Two battery packs stand side by side on a drone's tray. Please design the piece that holds them down from above, and that the crew takes off by hand at every battery change.

Datum: midway between the packs, at their top faces; x across, y to the rear.
- Packs: 13.2 kg each, 145 mm in x and 190 mm in y, centres at x = ±82.5.
- Handles: one on each pack's middle, 22 mm in x, 150 mm in y, 58 mm high.
- An upright M8 rod at the origin takes a wing nut.
- A 3 mm rubber mat lies between the packs and this piece.
- Leads leave the packs' rear faces 40 mm below the top, 11 mm thick.
- Two 16 mm pegs under each pack, 120 mm apart in y, stand 3 mm deep in holes in the tray.

In a 2 g jolt the packs push up with 520 N together, and they must not slide fore or aft. Rain and smoke. Fifty a year.

One rod in the middle has to hold two packs, so the clamp works as a beam reaching out to both sides. A flat strip would bend; I fold its front and rear edges down into a channel. It is 3 mm 5052-H32, an alloy that takes the 4 mm inside bend radius well, laser-cut and bent.

The lips do a second job. They stand 192 mm apart over 190 mm packs, so they keep both packs' tops in line with the clamp, with 1 mm of play each side. They can't stop a slide by themselves: the clamp is held only by one slim rod, which would bend. The pegs in the tray stop the packs fore and aft, and as they stand just 3 mm deep, the wing nut must be tight. The lips reach 18 mm below the packs' tops, well above the leads.

Across x the clamp is 250 mm, enough to bear on most of each pack. With 260 N per pack acting about 68 mm out, the moment at the rod is 17.5 N m, or about 18 MPa in the channel.

Two windows of 26 x 154 mm let the handles through with 2 mm of play, and a 9 mm hole passes the rod.

The model, in CadQuery:

```python
"""Battery clamp. Its underside is at z = 0, on the mat, 3 mm above the packs' top faces."""

import cadquery as cq

SHEET = 3.04  # thickness
CLEAR = {3: 3.4, 4: 4.5, 5: 5.5, 6: 6.6, 8: 9}  # clearance holes
BEND_R = 4
PACK = (145, 190, 290)
PACK_GAP = 20
CLAMP_W = 250
CLAMP_LIP = 24
CLAMP_SPAN = PACK[1] + 2
PEG_GRID = (PACK[0] + PACK_GAP, 120)
HANDLE = (22, 150, 58)
HANDLE_PLAY = 2


def bent_block(span, height, radius):
    """Block from the lips' lower edges up, rounded along its two long top edges."""
    return (
        cq.Workplane("XY", origin=(0, 0, SHEET - CLAMP_LIP))
        .box(CLAMP_W, span, height, centered=(True, True, False))
        .edges("|X and >Z")
        .fillet(radius)
    )


def handle_windows():
    return (
        cq.Workplane("XY")
        .rarray(PEG_GRID[0], 1, 2, 1)
        .rect(HANDLE[0] + 2 * HANDLE_PLAY, HANDLE[1] + 2 * HANDLE_PLAY)
        .extrude(SHEET)
        .edges("|Z")
        .fillet(4)
    )


clamp = (
    bent_block(CLAMP_SPAN + 2 * SHEET, CLAMP_LIP, BEND_R + SHEET)
    .cut(bent_block(CLAMP_SPAN, CLAMP_LIP - SHEET, BEND_R))
    .faces(">Z")
    .workplane(origin=(0, 0, 0))
    .hole(CLEAR[8])
    .cut(handle_windows())
)

result = clamp
```
